- End wall of a feeder tray. Two small air cylinders lift it 40 mm to let parts out; 400 a year, one for each end.
- Datum: tray's end y = 0 (y inward), centre x = 0, table z = 0.
- Side rims begin at y = 25; they are 240 mm wide overall, with their top at z = 202. Below z = 180 they are 234 mm wide.
- The floor, at z = 164, slides under the gate and must not be touched.
- A lifting bar, 10 × 10 × 234 mm, lies at y = 8 to 18, z = 165 to 175, with M3 threads at x = ±55, z = 170 that open inward.
- On the bar, at x = ±111.5, are M4 nuts 3.2 mm high, with rod ends 4 mm above the bar.
- A wiper strip, 3 mm thick and 15.4 high, goes on the inner face below z = 180, under the same M3 screws.
- Load: thrown parts of 40 g. The cylinders lift 35 N each.

Parts strike this wall, so I choose acetal: tough, and kind to mouldings. It is milled from bar, since a mould isn't worth it for 400.

The gate sits over the lifting bar like a saddle. A groove 10.3 mm wide runs along its underside up to z = 175, so the gate rests on the bar's top and the bar alone sets its height. The foot then clears the floor by 0.3 mm. Two pockets rise another 5 mm above the bar for the nuts and rod ends, which need 4.

The head is 240 × 24 mm and ends at z = 202, level with the rims, with its top edges rounded by 3 mm. Below z = 180 the foot is only 18 mm thick. That leaves a 3 mm step on the inner face for the wiper, whose two M3 screws pass through the gate into the bar and hold all three together.

It weighs about 0.23 kg, little for two cylinders of 35 N.

The part in FreeCAD (millimetres):

```python
"""Gate. The tray's end wall, which two cylinders lift together. The gate at the tray's front lets rejects out, the one at its rear empties the hopper."""

import FreeCAD as App
import Part
from FreeCAD import Vector

PY = Vector(0, 1, 0)
PZ = Vector(0, 0, 1)

CLEAR = {2.5: 2.9, 3: 3.4, 4: 4.5, 5: 5.5, 6: 6.6, 8: 9, 10: 11}
BOARD_Z = 150
BOARD_T = 10
BOARD_TOP = BOARD_Z + BOARD_T
FEED_T = 4
RIM_FOOT = 117
RIM_OUTSIDE = 120
RIM_STEP = 180
RIM_TOP = 202
GATE_T = 24
GATE_ROD_Y = 13
SLIP = 0.3
RIM_EDGE = 3
GATE_BAR = 10
GATE_BAR_Z = 165
NUT_ROOM = 18
WIPER_T, WIPER_HOLES = 3, (-55, 55)


def holes(spots, d, depth):
    return [Part.makeCylinder(d / 2, depth, p, -PY) for p in spots]


def slab(at, size, radius, height):
    box = Part.makeBox(*size, height, at - Vector(size[0] / 2, size[1] / 2, 0))
    return box.makeFillet(radius, [e for e in box.Edges if e.BoundBox.ZLength > height / 2])


def block(xs, ys, zs):
    return Part.makeBox(*(v[1] - v[0] for v in (xs, ys, zs)), Vector(xs[0], ys[0], zs[0]))


def slot(at, length, width, height):
    r = width / 2
    x = length / 2 - r
    a, b, c, d = [at + Vector(*p, 0) for p in ((-x, -r), (x, -r), (x, r), (-x, r))]
    outline = Part.Wire([
        Part.LineSegment(a, b).toShape(),
        Part.Arc(b, at + Vector(length / 2, 0, 0), c).toShape(),
        Part.LineSegment(c, d).toShape(),
        Part.Arc(d, at - Vector(length / 2, 0, 0), a).toShape(),
    ])
    return Part.Face(outline).extrude(PZ * height)


GATE_Z, GATE_FOOT, GATE_CORNER = BOARD_TOP + FEED_T + SLIP, (2 * RIM_FOOT, GATE_T - 2 * WIPER_T), 2
GATE_BAR_TOP = GATE_BAR_Z + GATE_BAR
WIPER_SEATS = [Vector(x, GATE_T, GATE_BAR_Z + GATE_BAR / 2) for x in WIPER_HOLES]
GATE_GROOVE = (GATE_ROD_Y - GATE_BAR / 2 - SLIP, GATE_ROD_Y + GATE_BAR / 2)
NUT_POCKETS = [Vector(x, sum(GATE_GROOVE) / 2, GATE_BAR_TOP) for x in (-RIM_FOOT, RIM_FOOT)]
NUT_POCKET = (2 * NUT_ROOM, GATE_BAR + SLIP)

part = slab(Vector(0, GATE_T / 2, RIM_STEP), (2 * RIM_OUTSIDE, GATE_T), 4, RIM_TOP - RIM_STEP)
part = part.makeFillet(RIM_EDGE, [e for e in part.Edges if e.CenterOfMass.z > RIM_TOP - 0.01])
part = part.fuse(slab(Vector(0, GATE_T / 2, GATE_Z), GATE_FOOT, GATE_CORNER, RIM_STEP - GATE_Z)).removeSplitter()
part = part.cut(block((-RIM_OUTSIDE, RIM_OUTSIDE), GATE_GROOVE, (GATE_Z, GATE_BAR_TOP)))
for p in NUT_POCKETS:
    part = part.cut(slot(p, *NUT_POCKET, RIM_STEP - GATE_BAR_TOP))
for hole in holes(WIPER_SEATS, CLEAR[3], GATE_T - GATE_ROD_Y):
    part = part.cut(hole)

result = part.removeSplitter()
Part.show(result)
```
